This is the service door of an underwater robot's hull: users pull it to reach the battery's plug. z = 0 is the hull tube's top end; x and y from its axis.
- Tube: 153 outside; bore 145.6 down to z = -5.5, tapering to 143 from z = -9 to -33. At z = -3.5 it has an inner groove 147.7 across and 2.2 wide for a 2 mm locking cord. A notch 3.2 wide at +y sets the cap's angle, since a compass hangs below. Another, 16 wide at x = 24 on the same side, lets the cord in and out.
- Controller housing, hung underneath: 56 x 44 at its top; M4 screws at (-20, -29) and (20, 29).
- Through the cap: charging socket M12 x 1 at (43, -28), depth sensor M10 x 1 at (-28, -36), vent plug M8 at (-30, 36), whose 16 x 2 head lies flush.
- Water at 5 m outside; up to 0.3 bar inside in air.
- Three a year.

At three a year the cap is turned from ABS bar: plug, grooves and pocket in one chucking, the rim in a second; the holes are milled.

The 142.7 plug reaches 28 into the tube. Its groove, root 135 and 6.6 wide, squeezes a 5 mm O-ring by 20% in the 143 bore. Above it a 145.3 step carries the other half of the cord's groove, root 143.2. At 0.3 bar the cap pushes with 0.03 x 16,060 = 480 N, spread round nearly the whole cord, so no screws are needed.

A rim 168 across and 14 high stops on the tube and gives fingers 7.5 mm of overhang to pull on. A 3 mm dowel, pressed 7 deep into its underside, enters the tube's notch.

A pocket 124 across takes the housing's top 22 into the cap and saves hull length. The roof stays 20 thick: that leaves 5 mm over the M4 holes and gives the three fittings full threads.

CAD program (CadQuery, mm):

```python
"""Top cap."""

import cadquery as cq

PITCH = {3: 0.5, 4: 0.7, 5: 0.8, 8: 1.25, 10: 1.0, 12: 1.0}
TAP_DRILL = {3: 2.5, 4: 3.3, 5: 4.2, 8: 6.8, 10: 9.0, 12: 11.0}
LAND_D = 143
MOUTH_D = 145.6
TOP_RELIEF = 5.5  # the tube's wide mouth runs this deep, past the locking cord's groove
LOCK_Z = 3.5
LOCK_GROOVE = (143.2, 147.7, 2.2)
KEY_D, KEY_L, KEY_OUT, KEY_AT = 3, 10, 3, (0, 75.5)  # a dowel clocks the cap, and with it compass and gyro, to the thrusters
KEY_SEAT = KEY_D - 0.05
PLUG_D = LAND_D - 0.3
CAP_GROOVE_D = 135
CAP_GROOVE_W = 6.6
TOP_D, TOP_RIM, TOP_PLUG_L, TOP_SEAL = 168, 14, 28, 12
TOP_POCKET_D, TOP_POCKET_L = 124, 22
SOCKET_AT, DEPTH_SENSOR_AT = (43, -28), (-28, -36)
VENT_AT = (-30, 36)
FLUSH_D = 16.5
FLUSH_L = 2
STEP_D = MOUTH_D - 0.3  # the step backs the tube under the locking cord
BAY_EARS = [(-20, -29), (20, 29)]
BAY_SCREW_DEPTH = 12.5


def turned(points):
    """A turned piece from the (radius, z) corners of its outline."""
    return cq.Workplane("XZ").polyline(points).close().revolve(360, (0, 0, 0), (0, 1, 0))


def groove(outer, root, middle, width):
    return turned([(root / 2, middle - width / 2), (outer / 2 + 1, middle - width / 2), (outer / 2 + 1, middle + width / 2), (root / 2, middle + width / 2)])


TOP_CAP = [(PLUG_D / 2 - 1, -TOP_PLUG_L), (PLUG_D / 2, 2 - TOP_PLUG_L), (PLUG_D / 2, -TOP_RELIEF - 2), (STEP_D / 2, -TOP_RELIEF), (STEP_D / 2, 0),
           (TOP_D / 2 - 1, 0), (TOP_D / 2, 1), (TOP_D / 2, TOP_RIM - 1), (TOP_D / 2 - 1, TOP_RIM)]

roof = TOP_POCKET_L - TOP_PLUG_L
underside = cq.Workplane("XY")
top = cq.Workplane("XY", origin=(0, 0, TOP_RIM))
pocket = cq.Workplane("XY", origin=(0, 0, roof))

cap = (
    turned([(0, roof), (TOP_POCKET_D / 2, roof), (TOP_POCKET_D / 2, -TOP_PLUG_L), *TOP_CAP, (0, TOP_RIM)])
    .cut(groove(PLUG_D, CAP_GROOVE_D, -TOP_SEAL, CAP_GROOVE_W))
    .cut(groove(STEP_D, LOCK_GROOVE[0], -LOCK_Z, LOCK_GROOVE[2]))
)
cap = cap.copyWorkplane(underside).pushPoints([KEY_AT]).circle(KEY_SEAT / 2).cutBlind(KEY_L - KEY_OUT)
for at, d in ((SOCKET_AT, 12), (DEPTH_SENSOR_AT, 10), (VENT_AT, 8)):
    cap = cap.copyWorkplane(top).pushPoints([at]).circle(d / 2).cutBlind(-(TOP_RIM - roof))
cap = cap.copyWorkplane(top).pushPoints([VENT_AT]).circle(FLUSH_D / 2).cutBlind(-FLUSH_L)

# blind threads, drilled three pitches deeper
for d, depth in ((4, BAY_SCREW_DEPTH), (TAP_DRILL[4], BAY_SCREW_DEPTH + 3 * PITCH[4])):
    cap = cap.copyWorkplane(pocket).pushPoints(BAY_EARS).circle(d / 2).cutBlind(depth)

result = cap
```
